- Job: output of a robot arm's shoulder joint; it joins the reducer to the neighbouring link, turns against the joint's housing and closes the joint against dust.
- Datum: the reducer's output face, z = 0, outward positive.
- Reducer output: 68 mm across, eight M4 threads on a 60 mm circle. Round it stand the heads of the reducer's mounting screws, which don't turn with it: they reach z = -3 and begin 72.5 mm across.
- Joint's housing round it: 94 mm barrel, mouth at z = 5, with a 90 mm bore 5.5 deep for a seal of 1.5 mm cord.
- Neighbouring link: 94 mm barrel, shoulder at z = 14. Its hollow spigot, 85.94 mm across, 74 inside and 8 long, points back toward the reducer. Twelve radial M3 threads lie 4.3 from the shoulder, with a 3 mm pin standing 1.3 proud between two of them.
- A cable tube, 11.98 mm across at its seat, turns with the flange on the axis.
- Torque 60 N m, peak 120; bending 75 N m.
- 80 a year.

Everything here but the pin's notch is round about one axis, so I turn it from 6061-T6 and drill it; a 2.5 mm end mill cuts the notch. A 3.5 mm web lies on the reducer, and a lip 2 mm deep centres it on the 68 mm output. At peak torque each M4 screw takes 120 / (8 x 0.030) = 500 N.

In front, a ring with a 4 mm wall forms an 86 mm cup for the spigot. Its floor at z = 5.5 leaves 0.5 mm beyond the spigot's end, so the shoulders meet first. Twelve countersunk holes take the radial screws at 120 / (12 x 0.043) = 233 N each, and a notch in the mouth lets the pin in one way only.

The disc behind the ring runs 0.2 mm clear of the seal's bore. Its groove leaves 1.25 mm for the 1.5 mm cord, a squeeze of 17%. The ring stays 0.4 mm off the housing's barrel.

The model, in OpenSCAD:

```openscad
// Large output flange. z counts from the joint's middle, where barrel and branch cross; the reducer's output face, the brief's z = 0, lies at z = 52 here.

$fn = 96;
eps = 0.01;

EDGE = 0.4;  // lead-in on spigots, seats and shaft ends
PLAY = 0.05;  // on the diameter of plain pilots and bonded seats
DOWEL = 3;
DOWEL_PLAY = 0.02;
NOTCH_DEPTH = 2.6;  // the pin's notch, inside the ring
NOTCH_LEN = 6.5;
RING = 9;  // bright ring between two barrels
RING_GAP = 0.4;
RING_WALL = 4;
RING_SCREW = 4.3;  // radial screws, from the shoulder
SEAL_LAND = 2;  // wall round the seal's bore
SEAL_AT = 2.6;
FLANGE_BACK = 5;  // the reducer's output face, behind the barrel's mouth
FLANGE_WEB = 3.5;
PILOT = 2;  // the output flange's lip round the circular spline
PILOT_WALL = 2;
TUBE_BEARING_BORE = 12;  // 6701

r = 47;  // barrel
front = 57;  // the barrel's mouth
screws = 12;  // round each spigot
output_screws = 8;
output_d = 68;
output_pcd = 60;

output_z = front - FLANGE_BACK;
plug_z = front + RING;  // the next link's shoulder
cup = r - RING_WALL;

M3_CLEARANCE = 3.4;
M4_CLEARANCE = 4.5;
SINK = 7.1;  // 90 degree countersink: diameter

function xy(p) = [p[0], p[1]];
function toward(p, q, d) = p + d * (q - p) / norm(q - p);

// The points of a polygon. A third number chamfers that corner.
function outline(corners) =
    let (n = len(corners))
    [for (i = [0 : n - 1])
        let (c = corners[i], p = xy(c))
        each (len(c) > 2
            ? [toward(p, xy(corners[(i + n - 1) % n]), c[2]),
               toward(p, xy(corners[(i + 1) % n]), c[2])]
            : [p])];

// The notch for the pin in the neighbour's spigot, in the ring's mouth.
module notch() {
    w = (DOWEL + DOWEL_PLAY) / 2;
    corner_r = 1.3;
    translate([0, 0, plug_z - NOTCH_LEN])
        linear_extrude(NOTCH_LEN + eps)
            hull() {
                translate([cup - 4, -w]) square([4, 2 * w]);
                for (side = [-1, 1])
                    translate([cup + NOTCH_DEPTH - corner_r, side * (w - corner_r)])
                        circle(corner_r);
            }
}

// The bright ring, and behind it the disc with the seal's groove and the lip that centres it on the reducer. The face inside that lip takes liquid gasket.
module flange_body() {
    disc = r - SEAL_LAND - 0.2;
    groove = r - SEAL_LAND - 1.25;
    web = output_z + FLANGE_WEB;
    floor_z = front + 0.5;
    seal = front - SEAL_AT;
    pilot = output_d / 2 + PLAY / 2;
    tube = TUBE_BEARING_BORE / 2;

    rotate_extrude($fn = 288)
        polygon(outline([
            [tube, output_z, EDGE],
            [pilot, output_z],
            [pilot, output_z - PILOT, EDGE],
            [pilot + PILOT_WALL, output_z - PILOT, EDGE],
            [pilot + PILOT_WALL, output_z],
            [disc, output_z, EDGE],
            [disc, seal - 1],
            [groove, seal - 1],
            [groove, seal + 1],
            [disc, seal + 1],
            [disc, front + RING_GAP],
            [r, front + RING_GAP, EDGE],
            [r, plug_z, EDGE],
            [cup, plug_z, EDGE],
            [cup, floor_z],
            [cup - 3, floor_z],
            [cup - 5, web],
            [tube, web, EDGE]
        ]));
}

module output_holes() {
    for (k = [0 : output_screws - 1])
        rotate([0, 0, k * 360 / output_screws])
            translate([output_pcd / 2, 0, output_z - 0.5])
                cylinder(d = M4_CLEARANCE, h = FLANGE_WEB + 0.8);
}

// Countersunk holes through the wall that takes a spigot.
module ring_holes() {
    depth = RING_WALL + 0.7;
    for (k = [0 : screws - 1])
        rotate([0, 0, (k + 0.5) * 360 / screws])
            translate([r, 0, plug_z - RING_SCREW])
                rotate([0, 90, 0])
                    rotate_extrude()
                        polygon([
                            [0, 0.3],
                            [SINK / 2, 0.3],
                            [SINK / 2, 0],
                            [M3_CLEARANCE / 2, (M3_CLEARANCE - SINK) / 2],
                            [M3_CLEARANCE / 2, -depth],
                            [0, -depth]
                        ]);
}

difference() {
    flange_body();
    notch();
    output_holes();
    ring_holes();
}
```
